- **Job:** sits on the inner end of a watch's crown stem. Pushed in, it drives a winding pinion one way only, clockwise seen from the crown; pulled out 1.2 mm, it turns the hand-setting gear.
- **Datum:** the stem's shoulder, crown pushed in; distances run inward along the stem.
- **Stem:** a 0.86 mm spigot, 0.95 long, carries the part. A fixed 0.8 mm pin, starting at 1.05, guides its inner end.
- **Winding pinion:** sprung against this part. Its end face, 1.5 mm across, has six ratchet teeth with 30 degree ramps; tips at 2.26, roots at 2.63.
- **Setting gear:** 13 teeth, module 0.3, on a parallel axis 3.09 mm away, from 0.1 to 0.6. It must be clear when the stem is out by only 0.6.
- **Room:** a 2.9 mm bore.
- **Load:** 2.3 N mm when winding.
- **Quantity:** 50 a year.

The part needs two sets of teeth: ratchet teeth on its end and leaves on its side. I turn it from 42CrMo4 steel in one piece, cut the end teeth on the bar and hob the leaves.

The 13-tooth gear takes 1.95 of the 3.09 mm between axes, which leaves a pitch radius of 1.14. Seven leaves, shifted outward by 0.3 module, give just that and measure 2.79 mm over the tips. Eight, with the same shift, would measure 3.09 and not enter the 2.9 bore.

The leaves lie from 1.35 to 1.85 mm. Pulled out by 1.2 they overlap the gear by 0.45; at 0.6 they are still 0.15 clear.

The six end teeth copy the winding pinion's 30 degree ramps and upright walls, so they drive one way and ride over the other. A 0.85 bore presses on the 0.86 spigot and runs freely on the 0.8 pin.

The part in CadQuery (millimetres):

```python
"""Setting pinion.

z runs outward along the stem, toward the crown; the stem's shoulder is at z = 17.35.
"""

from math import acos, cos, degrees, pi, radians, sin, tan
import cadquery as cq


def polar(r, angle):
    return r * cos(radians(angle)), r * sin(radians(angle))


TIGHT = 0.01
GAP = 0.05
END_SHAKE = 0.02
SUB_OFF = 10.7
MODULE, PRESSURE, BACKLASH = 0.3, 20, 0.03
TEETH = {"Crown wheel": 24, "Setting pinion": 7}


def shift(gear):
    return 0.3 if TEETH[gear] < 12 else 0


def pitch_r(gear):
    return MODULE * (TEETH[gear] / 2 + shift(gear))


def tip_r(gear):
    return pitch_r(gear) + MODULE * (1 - shift(gear) / 2)


STEM_STEP = 0.6
STEM_PINION_T = 0.4
LAY_T = 0.5
STEM_PULL = 2 * STEM_STEP
AXLE = 0.8
DOG_D = 1.5
DOG_TEETH = 6
DOG_RAMP = 30
DOG_H = DOG_D / 2 * tan(radians(DOG_RAMP))
COLLAR_X = 17.35
STEM_X = SUB_OFF + pitch_r("Crown wheel")
DOG_X, LEAVES_X = STEM_X + STEM_PINION_T + END_SHAKE + DOG_H, STEM_X + STEM_PULL  # the winding pinion's end before its teeth are cut, and where the setting pinion's leaves start
DOG_END = DOG_X - DOG_H + TIGHT / 2


def gear_teeth(gear, z, thickness):
    teeth, pressure = TEETH[gear], radians(PRESSURE)
    root, tip = pitch_r(gear) - 1.25 * MODULE, tip_r(gear)
    thick = (pi / 2 + 2 * shift(gear) * tan(pressure) - BACKLASH / MODULE) / teeth + tan(pressure) - pressure
    flank = []
    for r in (root, (root + tip) / 2, tip):
        roll = acos(min(1, MODULE * teeth / 2 * cos(pressure) / r))
        flank.append((r, degrees(thick - tan(roll) + roll)))
    flanks = [[polar(r, k * 360 / teeth + side * half) for r, half in flank[::-side]] for k in range(teeth) for side in (-1, 1)]

    outline = cq.Workplane("XY", origin=(0, 0, z)).moveTo(*flanks[0][0]).threePointArc(*flanks[0][1:])
    for start, middle, end in flanks[1:]:
        outline = outline.lineTo(*start).threePointArc(middle, end)
    return outline.close().extrude(thickness)


def face_teeth(x):
    """What is cut from a face to leave ratchet teeth that drive clockwise."""
    gap = (
        cq.Workplane("XZ", origin=(0, 0, x))
        .polyline([(0, 0), (-DOG_D / 2, 0), (0, DOG_H)])
        .close()
        .extrude(DOG_D)
    )
    return [gap.rotate((0, 0, 0), (0, 0, 1), k * 360 / DOG_TEETH) for k in range(DOG_TEETH)]


def setting_pinion_blank():
    return (
        cq.Workplane("XY", origin=(0, 0, DOG_END))
        .circle(DOG_D / 2)
        .extrude(COLLAR_X - DOG_END)
        .union(gear_teeth("Setting pinion", LEAVES_X, LAY_T))
        .faces(">Z")
        .workplane()
        .hole(AXLE + GAP)
    )


pinion = setting_pinion_blank()
for gap in face_teeth(DOG_END):
    pinion = pinion.cut(gap)

result = pinion
```
